- Guides and carries one side of an upright 11.1 kg battery that slides in from above, many times a day.
- Datum: the foot of the battery's guide rib, on the rib's centre line.
- Rib: 20 mm wide. Its outer face is 17 mm from the frame beam; the battery's side is 29 mm from it, and only the flanges at its lid, 159 mm above the datum, come to 26 mm. Its foot's flat is 10 mm long and ends 21 mm from the beam.
- Play wanted: 1 mm across, 0.4 mm fore and aft on each side.
- Beam: flat, with four M4 threads through its 6 mm wall, 57 and 84 mm above the datum and 16 mm to each side. Its lower edge slopes by 10.5° and is 41 mm above the datum on the centre line; the latch sits below it.
- On one side of the machine a spring latch sits on the rail's outer face: 12 mm spigot 14 mm above the datum, two M4 screws 9 mm above the datum and 15 mm to each side.
- Load: up to 110 N down on each rail, in a hard landing.
- Dust and spray; 800 a year.

A battery that slides in many times a day wants a smooth, dry-running guide, so the rail is acetal. It is a block with one groove, open at the top, and is milled from bar.

The block is 25 mm thick, which leaves 4 mm to the battery's side. Its groove is 20.8 mm wide and 9 mm deep, which gives the play asked for, and it flares at the top to catch the rib. It ends blind at the datum over 8 mm of material. There 110 N rests on 10 × 4 mm, or 2.8 MPa, which acetal bears easily.

Screw heads sink 11 mm from the battery's side. The remaining 14 mm lets an M4 × 20 screw reach 6 mm into the beam. The latch's spigot bore opens into the groove, so its pin can reach the rib; its screws have blind threads cut in the acetal. Every rail has these holes, so one part serves both sides.

CAD program (build123d, mm):

```python
"""Battery rail. z counts from the rail's foot, 8 mm below the brief's datum, y from the rib's centre line, and x from the machine's middle; the beam's face is at x = 148."""

import math
from collections import namedtuple
from functools import cache
from build123d import *

CUT = Mode.SUBTRACT
UP = (0, 0, 1)
EAST = (1, 0, 0)
WEST = (-1, 0, 0)
PITCH = {2.5: 0.45, 3: 0.5, 4: 0.7, 5: 0.8, 6: 1, 10: 1}  # M10 is a fine thread
LEAD_IN = 0.4  # at the mouth of a reamed hole
Bore = namedtuple("Bore", "at way d depth kind blind", defaults=("drill", False))  # kind: drill, tap or ream


def sin(a):
    return math.sin(math.radians(a))


def tan(a):
    return math.tan(math.radians(a))


def at(point, way=UP, x=None):
    """A place whose z points along way."""
    return Location(Plane(origin=point, z_dir=way, x_dir=x))


def mirrored(half):
    """A whole outline from its half at x > 0."""
    return [*half, *((-p[0], *p[1:]) for p in reversed(half) if p[0])]


def outline(points):
    """A flat face through (x, y) or (x, y, corner radius)."""
    corners = []
    for a, p, b in zip(points[-1:] + points[:-1], points, points[1:] + points[:1]):
        here = Vector(*p[:2])
        back, on = (Vector(*a[:2]) - here).normalized(), (Vector(*b[:2]) - here).normalized()
        if len(p) < 3 or not p[2]:
            corners.append((here, None, here))
            continue
        half = back.get_angle(on) / 2
        run = p[2] / tan(half)
        corners.append((here + back * run, here + (back + on).normalized() * (p[2] / sin(half) - p[2]), here + on * run))
    edges = []
    for (start, middle, end), after in zip(corners, corners[1:] + corners[:1]):
        if middle is not None:
            edges.append(Edge.make_three_point_arc(start, middle, end))
        if (after[0] - end).length > 1e-6:
            edges.append(Edge.make_line(end, after[0]))
    return Face(Wire(edges))


def inset(points, t):
    """The same outline, t further in."""
    turn = math.copysign(1, sum(a[0] * b[1] - a[1] * b[0] for a, b in zip(points, points[1:] + points[:1])))
    out = []
    for a, p, b in zip(points[-1:] + points[:-1], points, points[1:] + points[:1]):
        u, v = Vector(p[0] - a[0], p[1] - a[1]).normalized(), Vector(b[0] - p[0], b[1] - p[1]).normalized()
        move = Vector(-u.Y - v.Y, u.X + v.X) * (turn * t / (1 + u.dot(v)))
        radius = [max(p[2] - t * math.copysign(1, u.cross(v).Z * turn), 0.5)] if len(p) > 2 and p[2] else []
        out.append((p[0] + move.X, p[1] + move.Y, *radius))
    return out


def box(x0, x1, y0, y1, r=0):
    return [(x0, y0, r), (x1, y0, r), (x1, y1, r), (x0, y1, r)]


SKETCH_PLANES = {"X": (Plane.YZ, 1), "Y": (Plane.XZ, -1), "Z": (Plane.XY, 1)}


def sketch(axis, points, level):
    """An outline square to an axis: (y, z) across X, (x, z) across Y, (x, y) across Z."""
    plane, way = SKETCH_PLANES[axis]
    return plane.offset(level * way) * outline(points)


def pad(axis, points, start, end, mode=Mode.ADD, draft=0):
    """Extrudes an outline along an axis; with draft it narrows toward the end."""
    if draft:
        wires = [sketch(axis, p, level).outer_wire() for p, level in ((points, start), (inset(points, abs(end - start) * tan(draft)), end))]
        return add(Solid.make_loft(wires, ruled=True), mode=mode)
    way = Vector(*(math.copysign(1, end - start) * (k == axis) for k in "XYZ"))
    return extrude(sketch(axis, points, start), abs(end - start), dir=way, mode=mode)


def turned(profile, mode=Mode.ADD, place=Location()):
    """Revolves (r, z) or (r, z, corner radius) about z."""
    return add(place * Solid.revolve(sketch("Y", profile, 0), 360, Axis.Z), mode=mode)


def rod(point, way, d, length, mode=Mode.ADD):
    return add(Solid.make_cylinder(d / 2, length, Plane(origin=point, z_dir=way)), mode=mode)


def drill(bores):
    """Cuts holes; under a blind thread the tap drill runs three pitches on."""
    for b in bores:
        rod(b.at, b.way, b.d, b.depth, CUT)
        if b.kind == "tap" and b.blind:
            rod(b.at, b.way, b.d - PITCH[b.d], b.depth + 3 * PITCH[b.d], CUT)
        if b.kind == "ream":
            turned([(0, 0), (b.d / 2 + LEAD_IN, 0), (0, b.d / 2 + LEAD_IN)], CUT, at(b.at, b.way))


BEAM_IN = 148
RAIL_Y, RAIL_W, RAIL_TOP, RAIL_BOTTOM = 172, 44, 588, 480
BATTERY_X = 122  # at the flanges of its lid; its side is at 119
RIB_X, RIB_W, RIB_SEAT = 131, 20, 488  # the pack's guide ribs stand in blind grooves
RAIL_SCREWS = [(RAIL_Y + y, z) for y in (-16, 16) for z in (545, 572)]
RIB_PLAY = (1, 0.4)
PLUNGER_Z = 502
PLUNGER_SPIGOT = 12
PLUNGER_SCREWS = [(y, -5) for y in (-15, 15)]
RAIL_IN, RAIL_GROOVE_X, RAIL_COUNTERBORE = BATTERY_X + 1, RIB_X + RIB_PLAY[0], 11
RAIL_BORES = [Bore((RAIL_IN, y - RAIL_Y, z - RAIL_BOTTOM), EAST, d, depth) for y, z in RAIL_SCREWS for d, depth in ((8, RAIL_COUNTERBORE), (4.5, BEAM_IN - RAIL_IN))]
PLUNGER_BORES = [Bore((BEAM_IN, 0, PLUNGER_Z - RAIL_BOTTOM), WEST, PLUNGER_SPIGOT, BEAM_IN - RAIL_GROOVE_X), *(Bore((BEAM_IN, y, PLUNGER_Z + z - RAIL_BOTTOM), WEST, 4, 15, "tap", True) for y, z in PLUNGER_SCREWS)]  # both rails are alike


@cache
def make_battery_rail():
    with BuildPart() as rail:
        pad("X", box(-RAIL_W / 2, RAIL_W / 2, 0, RAIL_TOP - RAIL_BOTTOM, 3), RAIL_IN, BEAM_IN)
        groove, top = RIB_W / 2 + RIB_PLAY[1], RAIL_TOP - RAIL_BOTTOM
        pad("X", mirrored([(groove, RIB_SEAT - RAIL_BOTTOM, 4.3), (groove, top - 6), (groove + 4, top + 2)]), RAIL_IN, RAIL_GROOVE_X, CUT)
        drill(RAIL_BORES + PLUNGER_BORES)
    return rail.part


result = make_battery_rail()
```
